Fitters reach the control panels in a transporter's pod through its end, which this door closes. It also carries an emergency stop button.

Heights are from the floor. The pod's end leans in by 63 mm between 690 and 1,365 mm. Its middle face narrows from 450 to 372 mm, and 45° corner faces on both sides narrow from 198 to 141 mm. The opening ends below a fixed header at 1,327 mm, and sideways 36 mm short of the outer edges of the corner faces. Three lugs with M10 threads wait 52 mm up the slope: one right behind the middle face, and one 16 mm behind each corner face. The button sits in a recessed cup, 108 mm across, 222 mm up the slope in the middle. One person must be able to lift the door off. Sixteen are made a year.

The opening spans three faces, so the door wraps round them. It is one sheet of S235, 3 mm thick, laser-cut with all its holes and bent twice. It weighs about 10 kg, which one person can lift.

The two bends also stiffen it. The lugs hold the door only near its lower edge, so the upper 580 mm or so depends on the folded shape. Whether it rattles there has to be tried.

The door stops 2 mm short of the header and of the side panels, so paint doesn't scrape.

In the middle an 11 mm hole takes an M10 screw straight into its lug. The corner lugs lie deeper, so each corner face has a 50.2 mm hole for a small welded cup that reaches back to the lug. The stop button's cup goes into a 108.2 mm hole. Both sizes leave 0.2 mm for a close weld.

CAD program (FreeCAD, mm):

```python
"""Door."""

import math
import FreeCAD as App
import Part
from FreeCAD import Vector

X, Y, Z = Vector(1, 0, 0), Vector(0, 1, 0), Vector(0, 0, 1)
BOTH = (-1, 1)
T3 = 3.04
CLEAR = {4: 4.5, 6: 6.6, 8: 9, 10: 11, 12: 13.5, 16: 17.5, 24: 25}
WELD_GAP = 0.2  # the fitter dresses a cut hole to the boss that is welded into it
POD_W, POD_L, POD_BEVEL = 730, 2370, 140
ROOF_W, ROOF_L, ROOF_BEVEL = 572, 2244, 100
CREASE_Z = 690
ROOF_Z = 1365
SEAM = 2
HOOD_BEND_R = 4
DOOR_TOP_Z, DOOR_JAMB = 1325, 36
STOP_RISE = 222
LATCH_RISE = 52
VENT_Y = 700
STOP_CUP_D = 108
LATCH_CUP_D = 50


def facet(origin, outward, setback):
    """The outer face of the hood that rises from `origin` and leans in by `setback`."""
    x_dir = Z.cross(outward)
    z_dir = outward * (ROOF_Z - CREASE_Z) + Z * setback
    return App.Placement(origin, App.Rotation(x_dir, z_dir.cross(x_dir), z_dir, "ZXY"))


END_FACE = facet(Vector(0, -POD_L / 2, CREASE_Z), Vector(0, -1, 0), (POD_L - ROOF_L) / 2)
BEVEL_SETBACK = ((POD_W + POD_L - ROOF_W - ROOF_L) / 2 - POD_BEVEL + ROOF_BEVEL) / math.sqrt(2)
BEVEL_FACES = {
    s: facet(
        Vector(s * (POD_W - POD_BEVEL) / 2, (POD_BEVEL - POD_L) / 2, CREASE_Z),
        (X * s - Y).normalize(),
        BEVEL_SETBACK,
    )
    for s in BOTH
}


def drill(shape, d, depth, face, rise):
    """Drill square into `face`, `rise` up its slope, from 1 mm outside it."""
    tool = Part.makeCylinder(d / 2, depth, Vector(0, rise, 1 - depth))
    return shape.cut(tool.transformed(face.toMatrix()))


def outside(plane, offset):
    """A block that fills the space in front of `plane`, moved by `offset` along its normal."""
    size = 2 * POD_L
    box = Part.makeBox(size, size, size, Vector(-size / 2, -size / 2, offset))
    return box.transformed(plane.toMatrix())


def hood_body(inset):
    """The end of the tapered hood as a solid, with its faces moved in by `inset`."""
    w, y = POD_W + 10, -POD_L / 2 - 5
    body = Part.makeBox(w, -VENT_Y - y, DOOR_TOP_Z - CREASE_Z, Vector(-w / 2, y, CREASE_Z))
    for face in (END_FACE, *BEVEL_FACES.values()):
        body = body.cut(outside(face, -inset))
    # the two sloping bends between the end and the bevels
    mid_z = (CREASE_Z + DOOR_TOP_Z) / 2
    bends = [
        e for e in body.Edges
        if abs(e.CenterOfMass.z - mid_z) < 1 and abs(e.CenterOfMass.x) < POD_W / 2 - POD_BEVEL
    ]
    return body.makeFillet(HOOD_BEND_R + T3 - inset, bends)


def door_edge(s):
    """The cut, square to a bevel, between a corner panel and the door; it faces the panel."""
    foot = Vector(s * POD_W / 2, POD_BEVEL - POD_L / 2, CREASE_Z)
    head = Vector(s * ROOF_W / 2, ROOF_BEVEL - ROOF_L / 2, ROOF_Z)
    normal = (head - foot).cross(BEVEL_FACES[s].Rotation.multVec(Z)) * s
    return App.Placement(foot, App.Rotation(Z, normal))


door = hood_body(0).cut(hood_body(T3))
for s in BOTH:
    door = door.cut(outside(door_edge(s), -DOOR_JAMB - SEAM))

door = drill(door, STOP_CUP_D + WELD_GAP, 10, END_FACE, STOP_RISE)
door = drill(door, CLEAR[10], 10, END_FACE, LATCH_RISE)
for face in BEVEL_FACES.values():
    door = drill(door, LATCH_CUP_D + WELD_GAP, 10, face, LATCH_RISE)

result = door
Part.show(result)
```
